- One of two folding blades on a drone's lift rotor that turns clockwise from above.
- Datum: the blade's pivot, at mid-height of its root. The rotor's axis is 40 mm away.
- It swings on a stainless bush, 17 mm outside and 14 mm long, with a collar 19 mm across and 4 mm high at mid-height. The bush must never come loose.
- Thrust washers, 30 mm across, lie above and below, 14.2 mm apart.
- Two blades lift 129 N in hover at 3,300 rpm and 225 N at 4,400 rpm. The motor gives 6 N·m lasting, 11 peak.
- Outward pull on the post: 4 kN at most.
- The next rotor's axis is 1,228 mm away.
- Pesticide, humid air, grit. Blades break and are replaced.
- 1,200 a year.

A twisted blade made by the thousand and thrown away when broken should come out of a mould finished. I use PA6-GF30, moulded over the bush so that its collar is locked in.

The tip runs at 436 mm radius. I expect 4.9 N·m in hover there, inside the motor's 6. The chord is widest, about 65 mm, near 140 mm radius. Pitch falls from about 21 degrees at 112 mm to 8 near 390 mm, as the speed rises.

The root takes about 3.5 kN. It is 42 mm across and 14 mm thick, and solid nylon that thick would sink and hold voids. Recesses from both faces leave a 3.6 mm web, a 4.5 mm wall round the bush, an outer rim and three ribs toward the blade, like a connecting rod's eye. The raised hub, 26 mm across, bears on the washers.

Outboard, the blade rises about 5 mm above the pivot's level, so the outward pull works against the lift's bending.

The part in CadQuery (millimetres):

```python
"""Clockwise blade."""

import math
import cadquery as cq

BLADE_PIVOT = 40
BLADE_ROOT_R = 21
BLADE_ROOT_T = 14
BLADE_BUSH = 17
BUSH_COLLAR = (19, 4)
BLADE_HUB, BLADE_RIM_T = 13, 12  # the root's hub, on which the washers bear: radius; the root's thickness at its rim
BLADE_RECESS = (16.2, 15.4, 58)  # in the root's top, and again in its underside: radius, half width in the shank, end
BLADE_WEB, BLADE_RAMP, BLADE_RIB, BLADE_RIB_PITCH = 3.6, (30, 0.045), 2.4, 8  # the web between the two; where each floor starts to run out, and its slope; three ribs along them keep the walls even
BLADE_ROWS = [(42, 20.5, -20.5, 0.1, -0.1, 13), (58, 20.4, -20.4, 1.2, -0.4, 12), (74, 20.6, -21, 4.9, -3.5, 9.2), (92, 21.6, -25, 7.6, -7.8, 6.4), (112, 23, -32, 9.5, -11.5, 5.4), (140, 25, -36, 10.2, -10.8, 4.6), (170, 25, -34, 10.2, -8, 4.1),
              (220, 25, -29, 10, -4, 4), (280, 24, -21, 9, -1, 3.7), (340, 23, -13, 8, 2, 3.3), (390, 20, -7, 7.5, 3.5, 2.6), (418, 17, -3, 7, 4.2, 2.1), (436, 9, -1, 6.2, 4.8, 1.5)]  # radius; leading and trailing edge across, and in height; thickness


def cos(degrees):
    return math.cos(math.radians(degrees))


def blend(t):
    """Rises smoothly from 0 to 1."""
    t = min(max(t, 0), 1)
    return t * t * (3 - 2 * t)


def aerofoil(radius, lead, trail, lead_z, trail_z, thick, hand):
    """A cambered section at a radius, about the blade's pivot; near the root it is a full oval."""
    nose = cq.Vector(radius - BLADE_PIVOT, hand * lead, lead_z)
    tail = cq.Vector(radius - BLADE_PIVOT, hand * trail, trail_z)
    chord = tail - nose
    up = cq.Vector(1, 0, 0).cross(chord).normalized() * -hand
    wing = blend((radius - BLADE_ROWS[1][0]) / 70)
    points = []
    for k in range(-8, 9):
        s = (1 - cos(k * 20)) / (1 - cos(160))
        half = (1 - wing) * (1 - abs(2 * s - 1) ** 4) ** (1 / 2.5) / 2 + wing * 1.3 * math.sqrt(s) * (1 - s)
        points.append(nose + chord * s + up * (math.copysign(thick * half + 0.4 * s, k) + wing * 0.1 * chord.Length * s * (1 - s)))
    return cq.Wire.assembleEdges([
        cq.Edge.makeSpline(points, parameters=list(range(17))),
        cq.Edge.makeLine(points[-1], points[0]),
    ])


def under_floor(radius, lead, trail, lead_z, trail_z, thick, hand, side):
    """All that lies under a recess's floor at a radius; side 1 is the top."""
    x, slope = radius - BLADE_PIVOT, (lead_z - trail_z) / (lead - trail)
    z = trail_z + side * (BLADE_WEB / 2 + BLADE_RAMP[1] * max(x - BLADE_RAMP[0], 0))
    return cq.Wire.makePolygon(
        [*[(x, hand * y, z + slope * (y - trail)) for y in (-25, 25)], (x, hand * 25, -25), (x, -hand * 25, -25)],
        close=True,
    )


def blade_recess():
    radius, wide, end = BLADE_RECESS
    return (
        cq.Sketch()
        .circle(radius)
        .push([(end / 2, 0)])
        .rect(end, 2 * wide)
        .reset()
        .circle(BLADE_HUB, mode="s")
        .push([(end / 2, y) for y in (-BLADE_RIB_PITCH, 0, BLADE_RIB_PITCH)])
        .rect(end, BLADE_RIB, mode="s")
        .reset()
        .clean()
        .vertices(cq.selectors.BoxSelector((1, -radius - 1, -1), (end + 1, radius + 1, 1)))
        .fillet(1.5)
    )


def blade_pockets():
    """The recess's pockets, from above the root's top down; their walls have a draft of 1 degree."""
    top, depth = BLADE_ROOT_T / 2 + 3, BLADE_ROOT_T + 2
    pockets = []
    for face in blade_recess():
        mouth = face.outerWire()
        bottom = mouth.offset2D(-depth * math.tan(math.radians(1)), "intersection")[0]
        pockets.append(cq.Solid.makeLoft([
            mouth.translate(cq.Vector(0, 0, top)),
            bottom.translate(cq.Vector(0, 0, top - depth)),
        ]))
    return cq.Workplane(obj=cq.Compound.makeCompound(pockets))


def blade(hand):
    """The pivot is at the origin and the blade points along x; hand 1 turns anticlockwise. Its root is an I in section, like a connecting rod's eye.
    The shank rises from it, so that the blade's pull balances most of its lift's moment."""
    half = BLADE_ROOT_T / 2
    face_line = [(BLADE_HUB + 1, half), (BLADE_ROOT_R - 0.2, BLADE_RIM_T / 2)]
    rows = [*[(BLADE_PIVOT - x, 1, 0, 0, 0, 0) for x in (BLADE_ROOT_R, 10)], *BLADE_ROWS[:5]]
    under_top, under_bottom = [
        cq.Solid.makeLoft([under_floor(*row, hand, side) for row in rows]) for side in (1, -1)
    ]
    pockets = blade_pockets()
    top_recess = pockets.cut(under_top)
    bottom_recess = pockets.rotate((0, 0, 0), (1, 0, 0), 180).intersect(under_bottom)

    root = (
        cq.Workplane("XZ")
        .polyline([(0, -half), *[(r, -z) for r, z in face_line], (BLADE_ROOT_R, 0), *face_line[::-1], (0, half)])
        .close()
        .revolve(360, (0, 0, 0), (0, 1, 0))
    )
    return (
        cq.Workplane(obj=cq.Solid.makeLoft([aerofoil(*row, hand) for row in BLADE_ROWS]))
        .union(root)
        .cut(top_recess)
        .cut(bottom_recess)
        .cut(cq.Workplane("XY").cylinder(2 * BLADE_ROOT_T, BLADE_BUSH / 2))
        .cut(cq.Workplane("XY").cylinder(BUSH_COLLAR[1], BUSH_COLLAR[0] / 2))
    )


result = blade(-1)
```
